This hub joins a mower's blade disc to its motor shaft and turns at 3,000 rpm with up to 4 N m, in wet clippings; 8,000 a year. Take the underside of the washer at the shaft's shoulder as datum: the 12 mm shaft ends 17.3 mm below it, with an M5 thread in its end and a 4 mm key that stands out 1.5 mm over 12 mm of length, and the disc, 1.5 mm thick with a 24 mm centre hole and four 5.5 mm holes on a 50 mm circle, has its upper face 16.3 mm below. The motor's fixed 36 mm nose, with its shaft seal, ends 3.2 mm above the datum, and a fixed plate with a 50 mm hole begins 4.2 mm above it.

Every face that matters is round about the shaft, so the hub is turned from 6061-T6 bar. The key presses with 4 N m / 6 mm = 667 N on about 12 mm², which is 56 MPa and well within this alloy.

The 12 mm bore is 17.8 mm long. It ends 0.5 mm beyond the shaft, so the end screw's washer clamps the hub and not the shaft. A 1.5 mm spigot of 23.9 mm centres the disc, and a 62 mm flange, 8.5 mm thick, takes four M5 threads for it.

The seal must be kept from grass. I let a 43 mm rim rise round the motor's nose, with a 38 mm recess inside it. That leaves 1 mm all round and 2 mm of overlap: a simple labyrinth that also throws wet clippings outward. The rim passes the fixed plate's hole with 3.5 mm to spare. The keyway is broached and the threads are tapped after turning.

CAD program (OpenSCAD, mm):

```openscad
// Cutter hub, with its axis on z and its disc end down. The brief's datum is at z = -12.2.

$fn = 192;
eps = 0.01;

MOTOR_SHOULDER_Z = -11;
KEY = [4, 12, -20, 2.5];  // DIN 6885: width, length, middle z, depth in the shaft
DISC_T = 1.5;
DISC_HOLE = 24;
DISC_Z = -30;
HUB_STEPS = [[DISC_HOLE - 0.1, DISC_Z], [62, DISC_Z + DISC_T], [43, -20], [undef, -7]];  // diameter from that z upward
SUPPORT_WASHER = [18, 12, 1.2];
HUB_BORE = [[12, DISC_Z], [38, MOTOR_SHOULDER_Z - SUPPORT_WASHER[2]], [undef, -7]];
HUB_PCD = 50;
KEYWAY_TO = 7.8;

// Radius and z along a stepped shaft or bore, with its outer corners chamfered.
function contour(steps, inside = false, edge = 0.5) =
    let (way = inside ? 1 : -1)
    [for (k = [0 : len(steps) - 2])
        let (
            d = steps[k][0],
            r = d / 2,
            z0 = steps[k][1],
            following = steps[k + 1][0],
            z1 = steps[k + 1][1]
        )
        each concat(
            k == 0 || (steps[k - 1][0] - d) * way > 0
                ? [[r + way * edge, z0], [r, z0 + edge]]
                : [[r, z0]],
            is_undef(following) || (following - d) * way > 0
                ? [[r, z1 - edge], [r + way * edge, z1]]
                : [[r, z1]]
        )
    ];

function reversed(points) = [for (i = [len(points) - 1 : -1 : 0]) points[i]];

module keyway() {
    translate([0, -KEY[0] / 2, HUB_BORE[0][1] - eps])
        cube([KEYWAY_TO, KEY[0], HUB_BORE[1][1] - HUB_BORE[0][1] + 2 * eps]);
}

module disc_screws() {
    for (k = [0 : 3])
        rotate([0, 0, 45 + 90 * k])
            translate([HUB_PCD / 2, 0, HUB_STEPS[1][1] - eps])
                cylinder(d = 5, h = HUB_STEPS[2][1] - HUB_STEPS[1][1] + 2 * eps);
}

difference() {
    // its rim rises round the motor's nose as a labyrinth
    rotate_extrude()
        polygon(concat(contour(HUB_STEPS), reversed(contour(HUB_BORE, true))));
    keyway();
    disc_screws();
}
```
